Cover for the belt drive on top of a lift's motor shelf. Datum: the screw's axis at the shelf's top face; +y points to the moving column.

- On the screw: a brake 83.5 mm across, and above it a pulley 80.4 mm across. The shaft ends 48 mm up.
- On the motor, at y = -189: a small pulley, with fixing nuts that reach y = -229 when the motor is at the far end of its slots.
- A lifting plate wider than the guard slides past at y = +46.
- Two flat side plates, made separately, close the guard at x = ±48.5.
- Shelf: M5 threads at x = ±30, y = -247. Only this end can be reached with a driver.
- It keeps fingers and loose cables off the belt and carries no other load.
- 200 a year, indoors.

The tight spot is beside the column: only 4.25 mm lies between the brake's edge at 41.75 mm and the sliding plate at 46. A wall of 1.5 mm sheet leaves 0.5 mm to the brake and 2.25 mm to the moving plate, before coating. That calls for thin sheet.

The guard is one strip of DC01, 97 mm wide, laser cut and bent three times: a foot, a front wall, a roof and a rear wall. The side plates are welded to its edges and make it stiff. The roof's underside is 55 mm up, 7 mm over the screw's end. The front wall clears the motor's nuts by 3 mm.

Two 5.5 mm holes in the foot take the screws at the reachable end. The rear wall is not fastened and stops 0.5 mm above the shelf, so it cannot hold the foot off it.

CAD program (CadQuery, mm):

```python
"""Belt guard. The brief's datum, the screw's axis at the shelf's top face, lies at (0, -150, 835) here."""

import cadquery as cq

CLEAR = {3: 3.4, 4: 4.5, 5: 5.5, 6: 6.6, 8: 9, 10: 11, 12: 13.5}
DECK_Z = 150
SHEET_BEND = 2
STROKE = 500
MAST_FOOT_T = 25
MAST_Z = DECK_Z + MAST_FOOT_T
BUFFER_H = 40
BRACKET_Z = MAST_Z + BUFFER_H
BRACKET_T = 30
BRIDGE_Z = BRACKET_Z + BRACKET_T + STROKE + BUFFER_H
BRIDGE_T = 40
SHELF_Z = BRIDGE_Z + BRIDGE_T
SHELF_T = 10
GUARD_W, GUARD_T, GUARD_Y0, GUARD_Y1, GUARD_H, GUARD_FOOT, GUARD_PITCH = 97, 1.5, -383, -107, 56, 22, 60

SHELF_TOP = SHELF_Z + SHELF_T
HALF_T = GUARD_T / 2
GUARD_TOP = SHELF_TOP + GUARD_H

# Corners of the bends, as (y, z)
INNER = [
    (GUARD_Y0 - HALF_T, SHELF_TOP + GUARD_T),
    (GUARD_Y0 + HALF_T, GUARD_TOP - HALF_T),
    (GUARD_Y1 - HALF_T, GUARD_TOP - HALF_T),
]
OUTER = [
    (GUARD_Y0 + HALF_T, SHELF_TOP),
    (GUARD_Y0 - HALF_T, GUARD_TOP + HALF_T),
    (GUARD_Y1 + HALF_T, GUARD_TOP + HALF_T),
]
GUARD_OUTLINE = [
    (GUARD_Y0 - GUARD_FOOT, SHELF_TOP),
    OUTER[0],
    INNER[1],
    INNER[2],
    (GUARD_Y1 - HALF_T, SHELF_TOP + 0.5),
    (GUARD_Y1 + HALF_T, SHELF_TOP + 0.5),
    OUTER[2],
    OUTER[1],
    INNER[0],
    (GUARD_Y0 - GUARD_FOOT, SHELF_TOP + GUARD_T),
]
GUARD_SCREWS = [(x * GUARD_PITCH / 2, GUARD_Y0 - GUARD_FOOT + 8) for x in (-1, 1)]

guard = cq.Workplane("YZ").polyline(GUARD_OUTLINE).close().extrude(GUARD_W / 2, both=True)
for corners, radius in ((INNER, SHEET_BEND), (OUTER, SHEET_BEND + GUARD_T)):
    for y, z in corners:
        guard = guard.edges("|X").edges(cq.selectors.NearestToPointSelector((0, y, z))).fillet(radius)

screw_holes = (
    cq.Workplane("XY", origin=(0, 0, SHELF_TOP))
    .pushPoints(GUARD_SCREWS)
    .circle(CLEAR[5] / 2)
    .extrude(GUARD_T)
)

result = guard.cut(screw_holes)
```
